A robot's lower arm is a welded box between two drums. This part is the box's rear wall.

- Drums: 280 diameter at the shoulder, 344 at the elbow, axes 1,300 apart.
- Side plates: 254 deep, 9.5 thick, 135.9 apart inside.
- The wall's outer face is to lie 118 from the arm's middle plane, which leaves 9 mm of the sides' edges for a weld.
- A conduit clip, 3 thick, is held to the outer face by an M6 screw, 640 from the shoulder axis and 2 off the centreline.
- Worst bending, at the shoulder end: 17,500 N m, either way.
- The inside can't be reached once the box is closed.
- Number needed: 120 a year.

Bending either way puts this wall in tension or compression. With a 9.5 mm wall at front and back, the box has a second moment of about 59 × 10⁶ mm⁴. The stress at the outer face is then 17.5 × 10⁶ × 118 / 59 × 10⁶ = 35 MPa, low enough for welded S355 that is loaded both ways. At 136 mm wide the wall is only 14 times its thickness, so it doesn't need ribs against buckling.

It is a plain strip, 1,078 × 135.9 mm, laser-cut, in the same plate as the sides. The square ends touch the drums with their inner edge. The drums curve away outward, which leaves a groove 13 mm wide at the shoulder and 8 mm at the elbow for the weld.

The clip's hole is tapped M6 in the plate itself, since no nut can be held inside the closed box.

The part in CadQuery (millimetres):

```python
"""Lower arm back. x = 0 is its shoulder end, 88.5 from the shoulder axis; z = 0 is its inner face."""

from math import sqrt
import cadquery as cq

T10 = 9.53
SET_BACK = 9
LOWER_LENGTH = 1300
CLIP_SCREW_Y = 24
LOWER_W = 155
LOWER_DEPTH = 254
LOWER_FACE = LOWER_DEPTH / 2 - SET_BACK
HUB_D = 280
HEAD_D = 344
BACK_CLIP = (640, 22)


def chord(d, half):
    """How far from a drum's axis a plate ends that lies half off the arm's middle."""
    return sqrt((d / 2) ** 2 - half ** 2)


LOWER_FLANGE = (chord(HUB_D, LOWER_FACE - T10), LOWER_LENGTH - chord(HEAD_D, LOWER_FACE - T10))
BACK_TAP = (BACK_CLIP[0] - LOWER_FLANGE[0], BACK_CLIP[1] - CLIP_SCREW_Y)


back = (
    cq.Workplane("XY")
    .box(LOWER_FLANGE[1] - LOWER_FLANGE[0], LOWER_W - 2 * T10, T10, centered=(False, True, False))
    .faces(">Z")
    .workplane(origin=(0, 0, 0))
    .pushPoints([BACK_TAP])
    .hole(6)
)

result = back
```
